- Joins a quadcopter's landing leg to its hub. Datum: the point where the leg's axis meets the underside of the hub plate. The leg leans 18 degrees from upright, foot outboard.
- Hub plate: 3 mm thick, with three 3.2 mm holes 17.5 mm from the datum: forward, aft and inboard. M3 x 8 screws come down through them.
- Leg: 25 mm round tube, its end 6 mm from the datum along the axis. A 2.5 mm cross hole runs fore and aft, 9 mm from that end.
- A drifting landing brings 10.2 N m here, forcing the foot outboard. Landing on one end of the skid brings 7.4 N m fore and aft.
- The leg must not turn, but must come out with hand tools.
- A battery's side is 34.5 mm inboard of the datum.
- 500 a year; wet grass.

The foot is forced outboard, so the socket pivots on its outboard rim and the inboard screw pulls hardest: about 220 N. That screw gets a tail of its own, with a blind thread 7.5 mm deep. The other two go through ears forward and aft.

The body is milled from aluminium 6061-T6 and anodised. Its top is cut at 18 degrees, so the barrel follows the leg while the face lies flat on the plate. A 29 mm barrel with a 25.1 mm bore takes 24 mm of leg, up to a shoulder.

The inboard side is slit, and a cut half way round frees two jaws 18.5 mm long, which one M3 screw pinches. A spring pin through the cross hole stops the leg from turning or dropping out.

At the half-round cut only the outboard half of the ring remains, 1.95 mm thick. Carrying the landing alone it sees 9,750 x 8.6 / 1,436 = 58 MPa, well below the alloy's yield.

The model, in build123d:

```python
"""Leg socket. Origin at the datum; z runs up the leg, 18 degrees from upright, and x points outboard."""

import math
from build123d import *

M3 = 3
M3_CORE = 2.5
LEAD_IN = 0.4
PIN_D = 2.5
PIN_FROM_END = 9  # of the tube, which stands on its shoulder
TUBE_D = 25
LEG_SPLAY = 18
TUBE_BORE = TUBE_D + 0.1  # pinch collars slip over stock 25 mm tube at its upper limit
SLIT = 1.5  # along each collar and half way round its root, which frees two jaws
COLLAR_BLEND_R = 3.2  # cutter radius where the barrel meets the pinch lug
LUG_CORNER_R = 1.5
SOCKET_SCREW_R = 17.5
SOCKET_D, SOCKET_LENGTH, SOCKET_HEAD, SOCKET_SHOULDER, SOCKET_WAY_D = 29, 30, 10, 6, 21
SOCKET_EAR_WIDTH, SOCKET_EAR_REACH, SOCKET_EAR_SHIFT, SOCKET_EAR_R = 12, 22, -1.5, 3
SOCKET_TAIL_WIDTH, SOCKET_TAIL_REACH, SOCKET_BLEND_R = 10, 24, 5.2
SOCKET_LUG_REACH, PINCH_AT, PINCH_CLEAR = 22, (-18.5, -21), 3.4
SOCKET_THREAD, SOCKET_DRILLED = 7.5, 9.5
SOCKET_PIN_Z = -SOCKET_SHOULDER - PIN_FROM_END
SOCKET_SCREWS = ((0, SOCKET_SCREW_R), (0, -SOCKET_SCREW_R), (-SOCKET_SCREW_R, 0))
FROM_CORNER = (Align.MAX, Align.CENTER, Align.MAX)


def inside_corners(face):
    """The sharp re-entrant corners of a face's outline."""
    ring = [Vector(math.cos(a), math.sin(a)) * 0.05 for a in (k * math.tau / 36 + 0.01 for k in range(36))]
    return [v for v in face.outer_wire().vertices() if sum(face.is_inside(Vector(v) + step) for step in ring) > 19]


def tapped_hole(thread, drilled):
    """A blind M3 hole down from z = 0, with the tap drill's point."""
    point = M3_CORE / 2 / math.tan(math.radians(59))
    with BuildPart() as hole:
        with BuildSketch(Plane.XZ):
            Polygon((0, 0), (0, -drilled - point), (M3_CORE / 2, -drilled), (M3_CORE / 2, -thread), (M3 / 2, -thread), (M3 / 2, 0), align=None)
        revolve(axis=Axis.Z)
    return hole.part


def socket_head_outline():
    with BuildSketch() as head:
        Circle(SOCKET_D / 2)
        with Locations((SOCKET_EAR_SHIFT, 0)):
            RectangleRounded(SOCKET_EAR_WIDTH, 2 * SOCKET_EAR_REACH, SOCKET_EAR_R)
        RectangleRounded(SOCKET_TAIL_REACH, SOCKET_TAIL_WIDTH, LUG_CORNER_R, align=(Align.MAX, Align.CENTER))
        fillet(inside_corners(head.face()), SOCKET_BLEND_R)
    return head.sketch


def socket_barrel_outline():
    with BuildSketch() as barrel:
        Circle(SOCKET_D / 2)
        RectangleRounded(SOCKET_LUG_REACH, SOCKET_TAIL_WIDTH, LUG_CORNER_R, align=(Align.MAX, Align.CENTER))
        fillet(inside_corners(barrel.face()), COLLAR_BLEND_R)
    return barrel.sketch


seat = Plane(Rot(0, LEG_SPLAY, 0))
hole = tapped_hole(SOCKET_THREAD, SOCKET_DRILLED)
with BuildPart() as socket:
    with BuildSketch(Plane.XY.offset(-SOCKET_HEAD)):
        add(socket_head_outline())
    extrude(amount=2 * SOCKET_HEAD)
    with BuildSketch(Plane.XY.offset(-SOCKET_HEAD)):
        add(socket_barrel_outline())
    extrude(amount=SOCKET_HEAD - SOCKET_LENGTH)
    split(bisect_by=seat, keep=Keep.BOTTOM)
    # Bore for 25 mm tube
    with Locations(Pos(0, 0, -SOCKET_LENGTH) * Rot(180, 0, 0)):
        CounterSinkHole(TUBE_BORE / 2, TUBE_BORE / 2 + LEAD_IN, SOCKET_LENGTH - SOCKET_SHOULDER, 90)
        Hole(SOCKET_WAY_D / 2)
    # Screws from the bottom plate: through the side ears, blind in the tail
    with Locations(seat):
        with Locations(*SOCKET_SCREWS[:2]):
            Hole(M3 / 2, SOCKET_HEAD + 2)
        with Locations(SOCKET_SCREWS[2]):
            add(hole, mode=Mode.SUBTRACT)
    # Slit, relief cut, pinch screw and cross pin
    with Locations((0, 0, -SOCKET_HEAD)):
        Box(SOCKET_D, SLIT, SOCKET_LENGTH, align=FROM_CORNER, mode=Mode.SUBTRACT)
        Box(SOCKET_D, 2 * SOCKET_D, SLIT, align=FROM_CORNER, mode=Mode.SUBTRACT)
    with Locations(Plane((PINCH_AT[0], SOCKET_TAIL_WIDTH / 2, PINCH_AT[1]), z_dir=(0, 1, 0))):
        CounterBoreHole(M3 / 2, PINCH_CLEAR / 2, SOCKET_TAIL_WIDTH / 2, SOCKET_TAIL_WIDTH + 1)
    with Locations(Plane((0, 0, SOCKET_PIN_Z), z_dir=(0, 1, 0))):
        Hole(PIN_D / 2)

result = socket.part
```
